On a lift stage of a clean-room robot, this part interrupts two slotted light barriers when the carriage is within 10 mm of either end of its 330 mm stroke. Measure sideways from the carriage's centreline and up from its lower edge: its flat aluminium front, 12 mm thick and free to be tapped, is clear from 8 to 23 mm to the side between 10 mm counterbores at 58 and 102 mm up, and each barrier's slot, 6 mm wide, has its mouth at 40.5 mm and its floor at 49.5 mm, with its middle plane 0.75 mm in front of that face. With the carriage at the bottom, the beams lie 73 and 417 mm up; it passes them at 500 mm/s, and 200 parts are needed a year.

The beams fix the height. The lower one must be cut with the carriage 10 mm up, so the bottom edge lies at 73 - 10 = 63 mm. The upper one must be cut at 320 mm, so the top edge lies at 417 - 320 = 97 mm. The resulting 34 mm keeps either beam dark to the end of the stroke, with 24 mm to spare.

A flat piece of 1.5 mm stainless sheet is enough, as it carries no load. It is opaque, needs no coating and is simply laser cut and tumbled. Screwed flat on the carriage, it runs in the middle of the slot with 2.25 mm free on each side. It reaches to 47.5 mm, which is 7 mm into the slot and 2 mm short of its floor. Two M3 screws, 10 mm apart, stop it from turning. The corners are rounded to 1 mm.

The model, in CadQuery:

```python
"""Lower flag."""

import cadquery as cq

COLUMN_HALF = 220
WEB_T = 14
WEB_IN = COLUMN_HALF - WEB_T
SHEET = 1.5
FIXED_RAIL = (-10.5, 150)
SLIDER_BASE = 12
SLIDER_WEB = 16
FLAG_L = 34
FLAG_TIP = 8.5
LOWER_FLAG_Z = 63
METRIC = {2: (0.4, 2.4, 4.4, 3.8, None, 1.5), 2.5: (0.45, 2.9, 5.5, 4.5, None, 2), 3: (0.5, 3.4, 6, 5.5, (5.7, 1.65), 2.5), 4: (0.7, 4.5, 8, 7, (7.6, 2.2), 3),
          5: (0.8, 5.5, 10, 8.5, (9.5, 2.75), 4), 6: (1, 6.6, 11, 10, (10.5, 3.3), 5), 8: (1.25, 9, 15, 13, (14, 4.4), 6)}

y_min = SLIDER_WEB / 2 + 5
y_max = WEB_IN - FLAG_TIP - FIXED_RAIL[1]

flag = (
    cq.Workplane("YZ", origin=(-SLIDER_BASE - SHEET, y_min, LOWER_FLAG_Z))
    .rect(y_max - y_min, FLAG_L, centered=False)
    .extrude(SHEET)
    .edges("|X")
    .fillet(1)
)

# Clearance holes
flag = (
    flag.faces("<X")
    .workplane(origin=(0, 18, LOWER_FLAG_Z + FLAG_L / 2))
    .rarray(1, 10, 1, 2)
    .hole(METRIC[3][1])
)

result = flag
```
